This is the front bumper of a small rover. It closes the body's nose, takes knocks and holds the headlamp. Heights are from the ground, other sizes from the body's centre.

- Bulkhead face 181 mm forward. Screws come through it at 168 mm either side, at heights 240 and 258 mm (M4).
- Lid: underside at 269.5 mm, 1.5 mm thick, an octagon reaching 290 mm forward and 190 mm either side. M3 screws at 79 mm either side, 273.5 mm forward. Its front edge has a notch 145 mm wide and 2.8 mm deep, to be filled.
- Suspension below, up to 217.5 mm high and 267 mm forward. Two shock mounts, 74 mm either side, reach 234 mm high and 228 mm forward.
- A 2 mm floor sheet, bonded in at 236 mm, shuts the inside off from spray.
- Lamp at 252 mm: a lens 100 × 11 × 3 mm, and behind the wall a board 154 × 16 mm with screws at 73 mm either side.
- 200 a year.

At 200 a year a mould for a piece 380 mm wide won't pay, so I rout it from an ABS block, which is tough and takes melted-in thread inserts.

It follows the lid's octagon and starts at 218 mm, just above the suspension; only the shock mounts reach up into its hollow. The middle wall is 22 mm thick, because it takes the frontal knocks. Feet 30 mm wide bear on the bulkhead, each with holes for two M4 inserts; two more on top take M3.

Below 236 mm the inside steps in by 4 mm. That ledge carries the floor sheet and gives it a bonding face.

The lamp sits in a recess 14 mm deep, out of reach of a flat wall. A pocket holds the lens, and a 94 × 7 mm slot lets the light through. The board's pilot holes lie outside the recess, so they end in solid wall. A lip on top fills the lid's notch. Seven grooves, 1.5 mm deep, rib the faces; four of them stop short of the lamp.

The model, in CadQuery:

```python
"""Front fascia."""

from math import cos, radians, sin, sqrt, tan
import cadquery as cq

SKIN = 1.5
BODY_HALF = 190
BODY_END = 181
BODY_TOP = 271
NOSE_Y, FASCIA_LAND, FASCIA_R, FASCIA_BOTTOM, FASCIA_BEVEL = 290, 2, 12, 218, 9
FASCIA_BACK_Y, FASCIA_FOOT_X, FASCIA_FOOT_L = 268, 160, 12
RIBS, RIB_PITCH, RIB_FIRST_Z, RIB_GROOVE_W, RIB_GROOVE_DEPTH = 7, 6, 230, 1.5, 1.5
RIB_RUN_OUT_R = 12.5  # the grooves beside the lamp run out along the cutter's rim
BAY_FLOOR_Z = 236
BAY_LEDGE = 4
LIP_HALF, LIP_W = 72, 2.5
RECESS_Y = 276
LAMP_Z, LAMP_RECESS, LENS, LAMP_SLOT, LAMP_SCREW_X = 252, (137, 19), (100, 11, 3), (94, 7), 73
LID_NOSE_SCREW = (79, 273.5)
PILOT = 2.2  # for 2.9 tapping screws
SIGNS = (-1, 1)
LID_Z = BODY_TOP - SKIN


def mirrored_x(half):
    return half + [(-x, y) for x, y in reversed(half)]


FASCIA_SCREW_SPOTS = [(s * (FASCIA_FOOT_X + 8), z) for s in SIGNS for z in (240, 258)]
NOSE_HALF_FLAT = BODY_HALF + BODY_END + FASCIA_LAND - NOSE_Y


def fascia_face(sunk=0):
    """The three ribbed faces in plan, moved in by sunk and run on past the ends."""
    shift = sunk * sqrt(2)
    points = mirrored_x([(NOSE_HALF_FLAT - shift + sunk, sunk - NOSE_Y), (BODY_HALF + 20 - shift, 20 - BODY_END - FASCIA_LAND)])
    return cq.Sketch().polygon([*points, points[0]]).vertices("<Y").fillet(FASCIA_R - sunk).reset()


def bay_wall(wall_y, inset, back=BODY_END):
    """Half of the inner face of a fascia whose middle wall begins at wall_y, in plan, moved in by inset."""
    side, end, knee = FASCIA_FOOT_X - inset, wall_y - inset, BODY_END + FASCIA_FOOT_L - inset * tan(radians(22.5))
    return [(side, -back), (side, -knee), (side + knee - end, -end)]


def fascia_outline(wall_y, inset=0):
    points = mirrored_x([(NOSE_HALF_FLAT, -NOSE_Y), (BODY_HALF, -BODY_END - FASCIA_LAND), (BODY_HALF, -BODY_END), *bay_wall(wall_y, inset)])
    bends = cq.selectors.BoxSelector((-BODY_HALF, -NOSE_Y + 10, -1), (BODY_HALF, -BODY_END - 4, 1))
    return (
        cq.Sketch()
        .polygon([*points, points[0]])
        .vertices("<Y").fillet(FASCIA_R).reset()
        .vertices(bends).fillet(10).reset()
    )


RIB_LEVELS = [RIB_FIRST_Z + k * RIB_PITCH for k in range(RIBS)]
SHORT_RIB_LEVELS = [z for z in RIB_LEVELS if abs(z - LAMP_Z) < 2 * RIB_PITCH]
RIB_STOP_X = NOSE_HALF_FLAT - FASCIA_R * tan(radians(22.5))  # where the corner's round ends
FOOT_INSERT_DEPTH, TOP_INSERT_DEPTH = 8, 10
PILOT_DEPTH = 10
# width, height, corner radius, middle height, floor
LAMP_CUTS = [(*LAMP_RECESS, 2, LAMP_Z - 0.5, RECESS_Y), (LENS[0] + 0.6, LENS[1] + 0.6, 2, LAMP_Z, RECESS_Y - LENS[2]),
             (*LAMP_SLOT, 3, LAMP_Z, FASCIA_BACK_Y)]


def long_groove():
    """A groove across all three faces, centred on z = 0."""
    core = cq.Workplane("XY", origin=(0, 0, -RIB_GROOVE_W)).placeSketch(fascia_face(RIB_GROOVE_DEPTH)).extrude(2 * RIB_GROOVE_W)
    return cq.Workplane("XY", origin=(0, 0, -RIB_GROOVE_W / 2)).placeSketch(fascia_face(-1)).extrude(RIB_GROOVE_W).cut(core)


def short_groove():
    """A pair of grooves that run out beside the lamp, centred on z = 0."""
    rim_y = RIB_GROOVE_DEPTH - RIB_RUN_OUT_R - NOSE_Y
    corner_r, corner_y = FASCIA_R - RIB_GROOVE_DEPTH, FASCIA_R - NOSE_Y

    def on_corner(angle):
        return (RIB_STOP_X + corner_r * sin(radians(angle)), corner_y - corner_r * cos(radians(angle)))

    end_x, end_y = BODY_HALF + 20 - RIB_GROOVE_DEPTH * sqrt(2), 20 - BODY_END - FASCIA_LAND
    return (
        cq.Workplane("XY", origin=(0, 0, -RIB_GROOVE_W / 2))
        .moveTo(RIB_STOP_X - RIB_RUN_OUT_R, rim_y)
        .threePointArc(
            (RIB_STOP_X - RIB_RUN_OUT_R * sin(radians(45)), rim_y + RIB_RUN_OUT_R * cos(radians(45))),
            (RIB_STOP_X, rim_y + RIB_RUN_OUT_R),
        )
        .threePointArc(on_corner(22.5), on_corner(45))
        .lineTo(end_x, end_y)
        .lineTo(BODY_HALF + 40, end_y)
        .lineTo(BODY_HALF + 40, rim_y)
        .close()
        .extrude(RIB_GROOVE_W)
        .mirror("YZ", union=True)
    )


def fascia(wall_y, cuts):
    """The ribbed bumper as it stands at the front, with recesses in its middle face and a ledge inside for the bay's floor."""
    ledge = cq.Workplane("XY", origin=(0, 0, FASCIA_BOTTOM)).placeSketch(fascia_outline(wall_y, BAY_LEDGE)).extrude(BAY_FLOOR_Z - FASCIA_BOTTOM)
    wall = cq.Workplane("XY", origin=(0, 0, BAY_FLOOR_Z)).placeSketch(fascia_outline(wall_y)).extrude(LID_Z - BAY_FLOOR_Z)

    below, above = fascia_face(FASCIA_BEVEL), fascia_face(-1)
    bevel = (
        cq.Workplane("XY", origin=(0, 0, FASCIA_BOTTOM))
        .placeSketch(below, above.moved(cq.Location(cq.Vector(0, 0, FASCIA_BEVEL + 1))))
        .loft(ruled=True)
    )
    upright = cq.Workplane("XY", origin=(0, 0, FASCIA_BOTTOM + FASCIA_BEVEL + 1)).placeSketch(above).extrude(LID_Z - FASCIA_BOTTOM)
    body = ledge.union(wall).intersect(bevel.union(upright))

    long, short = long_groove(), short_groove()
    for z in RIB_LEVELS:
        body = body.cut((short if z in SHORT_RIB_LEVELS else long).translate((0, 0, z)))

    for w, h, r, z, floor in cuts:
        body = body.cut(cq.Workplane("XZ", origin=(0, -floor, z)).rect(w, h).extrude(NOSE_Y - floor).edges("|Y").fillet(r))

    foot_inserts = cq.Workplane("XZ", origin=(0, -BODY_END, 0)).pushPoints(FASCIA_SCREW_SPOTS).circle(5 / 2).extrude(FOOT_INSERT_DEPTH)
    top_inserts = (
        cq.Workplane("XY", origin=(0, 0, LID_Z))
        .pushPoints([(s * LID_NOSE_SCREW[0], -LID_NOSE_SCREW[1]) for s in SIGNS])
        .circle(4 / 2)
        .extrude(-TOP_INSERT_DEPTH)
    )
    return body.cut(foot_inserts).cut(top_inserts)


def make_front_fascia():
    lip = cq.Workplane("XY", origin=(0, LIP_W / 2 - NOSE_Y, LID_Z)).rect(2 * LIP_HALF, LIP_W).extrude(SKIN)
    lamp_pilots = (
        cq.Workplane("XZ", origin=(0, -FASCIA_BACK_Y, LAMP_Z))
        .pushPoints([(s * LAMP_SCREW_X, 0) for s in SIGNS])
        .circle(PILOT / 2)
        .extrude(PILOT_DEPTH)
    )
    return fascia(FASCIA_BACK_Y, LAMP_CUTS).union(lip).cut(lamp_pilots)


result = make_front_fascia()
```
